- Task: fix a hollow sensor post, about 1 m tall, upright on a forklift's frame.
- The post is 83 deep and 160 wide, of 3 mm sheet, open at its lower end.
- It stands on a beam 120 deep that runs across the truck. M10 threads in the beam are 76 apart fore and aft, and 200 apart across.
- Cables rise from the beam into the post through three grommets, 29 across their rims, 30 apart across the truck.
- Worst load: a person leans on the post's top with 300 N, 1 m up.
- The post comes off for transport, so its screws must be within reach of a straight key.
- 300 a year.

Thin sheet can't take screws at its end, so the post is welded to a thick foot: S355 plate, 10 thick, cut to 116 × 230 with R10 corners. It stays within the beam's 120.

The four 11 mm holes lie outside the post's sides, and an M10 head is 12 clear of them, so a straight key goes in from above. Leaning on the post gives 300 N m. Over the 76 between front and rear screws, that is 2 kN a screw. Each acts 20 outside the post's wall, so the plate sees about 2,000 × 20 / (58 × 10² / 6) = 41 MPa.

A window of 50 × 90 in the middle passes all the cables and drops over the grommets' rims, which span 89. The foot can thus lie flat on the beam.

The part in build123d (millimetres):

```python
"""Post foot."""

from build123d import *

SIDES = (-1, 1)  # right, left


def grid(length, width, x=0, y=0):
    return [(x + i * length / 2, y + j * width / 2) for i in SIDES for j in SIDES]


CLEAR = {3: 3.4, 4: 4.5, 5: 5.5, 6: 6.6, 8: 9, 10: 11, 12: 13.5, 16: 17.5, 20: 22}
POST_FOOT = (116, 230, 10)
POST_SCREWS = grid(76, 200)
POST_WAY = (50, 90)


def holes(diameter, points):
    with Locations(*points):
        Circle(diameter / 2, mode=Mode.SUBTRACT)


with BuildPart() as foot:
    with BuildSketch():
        RectangleRounded(*POST_FOOT[:2], 10)
        RectangleRounded(*POST_WAY, 12, mode=Mode.SUBTRACT)
        holes(CLEAR[10], POST_SCREWS)
    extrude(amount=POST_FOOT[2])

result = foot.part
```
